Cross wall between drive room and battery bay in a small driverless tow tractor; 40 a year. Positions are (x, z) in mm from the vehicle's middle and the floor.
- Closes the steel hull: x ±335, z 45 to 422.
- Six roller spindles with M8 ends: z 70, x −230 to 245 in steps of 95. They carry an 80 kg tray.
- Tray guide, M4: z 250, x −205, 15, 235.
- The tray's lock bar needs x 321 to 335, z 90 to 170 free.
- M5 screws: traction drive x 88/248, z 314/398; steering drive x −253/−127, z 318/382; contactors x −90, −34, 0, 56, z 338; battery socket x −313, z 281/349.
- Cable grommets, 30 mm: (−307, 375), (0, 396).
- Both drives shed their heat into the wall.
- The plate that carries the drive wheel joins it at z 276 to 291.

One flat plate can close the hull, carry the rollers and cool the drives, so I make it from 6 mm S235, laser cut to 670 × 377 mm and welded to the floor and side walls.

The thickness comes from the threads. M5 gets 7.5 turns in 6 mm, so drives, contactors and socket screw straight into the wall without nuts behind it. The guide's M4 holes are tapped too. The roller holes are plain, 9 mm, because the M8 screws pass through into the spindles. As the tray is drawn out, its whole weight comes onto the last roller, at x 245, and each end of that spindle takes 80 × 9.81 / 2 = 392 N. On an 8 mm screw in 6 mm of steel that is 392 / (8 × 6) = 8 N/mm², which is little for this plate.

The lock bar's room is a 14 × 80 mm notch, open to the side edge. The upper grommet hole leaves 11 mm of steel below the deck, enough to keep the top edge whole for its cable way.

The part in build123d (millimetres):

```python
"""Front bulkhead."""

from build123d import *

CLEAR = {3: 3.4, 4: 4.5, 5: 5.5, 6: 6.6, 8: 9, 10: 11, 12: 13.5}
HALF_WIDTH = 340
LENGTH = 1215
CLEARANCE = 30
BASE_T = 15
DECK = 427
WALL = 5
FLOOR, WALL_TOP, INNER_HALF = CLEARANCE + BASE_T, DECK - WALL, HALF_WIDTH - WALL
BAY_Y = (594, 923)
BULKHEAD_T = 6
GROMMET_D, GROMMETS = 30, [(-307, 375), (0, 396)]  # power and signal ways through the bulkheads
CHARGE_AT = (150, 330)
TRAY_Z = 85
GUIDE_AT = (15, 250)
GUIDE_SCREW_XS = (-220, 0, 220)
ROLLER = (30, 300)
ROLLER_XS = range(-230, 246, 95)
ROLLER_Z = TRAY_Z - ROLLER[0] / 2
LOCK_BAR = (340, 20, 10)
LOCK_Z = 160
LOCK_NOTCH = (14, 80)
PLUG_AT = (-124, 230)
PLUG_SCREW_Z = 34
SOCKET_X = -313
CONSOLE_Y = 52
CONSOLE_LONG = 395
SKIN = 2.5
BACKPLATE = (480, 226, 2)
MOUNT_H = 15
DIN_RAIL = (300, 35, 7.5)
DIN_RAIL_AT = (62, 500)
EAR = 16
EAR_T = 4
SIDES = (1, -1)


def corners(size, at=(0, 0)):
    return [(at[0] + i * size[0] / 2, at[1] + j * size[1] / 2) for i in SIDES for j in SIDES]


def pair(x, at=(0, 0)):
    return [(at[0] + side * x, at[1]) for side in SIDES]


def circles(points, d):
    """Holes in the open sketch."""
    with Locations(*points):
        Circle(d / 2, mode=Mode.SUBTRACT)


def window(x0, x1, y0, y1):
    """A rectangular cut in the open sketch."""
    with Locations((x0, y0)):
        Rectangle(x1 - x0, y1 - y0, align=Align.MIN, mode=Mode.SUBTRACT)


def facing(origin, axis, x_dir=None):
    """A place whose z runs along axis; on upright faces its y points up."""
    return Plane(origin, x_dir or Vector(0, 0, 1).cross(Vector(axis)), axis).location


def ahead(y):
    return facing((0, y, 0), (0, -1, 0))


def astern(y):
    return facing((0, y, 0), (0, 1, 0))


def spread(place, points, z=0):
    return [place * Pos(x, y, z) for x, y in points]


CONSOLE_BACK = CONSOLE_Y + CONSOLE_LONG
ON_BACKPLATE = ahead(CONSOLE_BACK - SKIN - MOUNT_H - BACKPLATE[2])
FRONT_BULKHEAD, REAR_BULKHEAD = ahead(BAY_Y[0] - BULKHEAD_T), astern(BAY_Y[1] + BULKHEAD_T)
ROLLER_POINTS = [(x, ROLLER_Z) for x in ROLLER_XS]
PLUG_POINTS = [(PLUG_AT[0], PLUG_AT[1] + side * PLUG_SCREW_Z) for side in SIDES]
ON_RAIL = ON_BACKPLATE * Pos(0, DIN_RAIL_AT[1], DIN_RAIL[2])
UNITS = {
    "Controller": (ON_BACKPLATE * Pos(-108, 614), (160, 96, 50), (6, 3), 4),
    "Traction drive": (FRONT_BULKHEAD * Pos(168, 356), (144, 100, 40), (6, 2), 4),
    "Steering drive": (FRONT_BULKHEAD * Pos(-190, 350), (110, 80, 35), (4, 2), 4),
    "First contactor": (FRONT_BULKHEAD * Pos(-62, 338), (40, 70, 50), (1, 3), 2),
    "Second contactor": (FRONT_BULKHEAD * Pos(28, 338), (40, 70, 50), (1, 3), 2),
    "Beeper": (REAR_BULKHEAD * Pos(80, 340), (50, 50, 35), (1, 1), 2),
    "Charge socket": (ahead(LENGTH - WALL) * Pos(*CHARGE_AT), (50, 40, 60), (2, 1), 2),
    "Terminal strip": (ON_RAIL * Pos(-36, 0), (62, 76, 42), (3, 3), 0),
    "Fuse block": (ON_RAIL * Pos(17, 0), (40, 80, 58), (2, 4), 0),
    "Converter": (ON_RAIL * Pos(60, 0), (40, 90, 90), (1, 4), 0),
    "Radio": (ON_RAIL * Pos(106, 0), (35, 90, 80), (1, 4), 0),
    "Safety relay": (ON_RAIL * Pos(156, 0), (54, 110, 96), (3, 6), 0),
    "Precharge relay": (ON_RAIL * Pos(197, 0), (22, 80, 58), (1, 3), 0),
}


def unit_holes(unit):
    _, (w, h, _), _, screws = UNITS[unit]
    return corners((w + EAR, h - EAR)) if screws == 4 else pair((w + EAR) / 2)


def unit_screws(*units):
    return [place for unit in units for place in spread(UNITS[unit][0], unit_holes(unit), EAR_T)]


def unit_taps(*units):
    """Where the units' screws enter their wall, as x and z."""
    return [(place.position.X, place.position.Z) for place in unit_screws(*units)]


FRONT_UNITS = ("Traction drive", "Steering drive", "First contactor", "Second contactor")
notch_way = -1
roller_hole = CLEAR[8]
taps = unit_taps(*FRONT_UNITS) + [(SOCKET_X, TRAY_Z + z) for _, z in PLUG_POINTS]

with BuildPart() as plate:
    with BuildSketch():
        with Locations((0, (FLOOR + WALL_TOP) / 2)):
            Rectangle(2 * INNER_HALF, WALL_TOP - FLOOR)
        rest = LOCK_Z - notch_way * LOCK_BAR[1] / 2
        window(INNER_HALF - LOCK_NOTCH[0], INNER_HALF, *sorted((rest, rest + notch_way * LOCK_NOTCH[1])))
        circles(GROMMETS, GROMMET_D)
        circles(ROLLER_POINTS, roller_hole)
        circles(taps, 5)
        circles([(GUIDE_AT[0] + x, GUIDE_AT[1]) for x in GUIDE_SCREW_XS], 4)
    extrude(amount=BULKHEAD_T)

result = plate.part
```
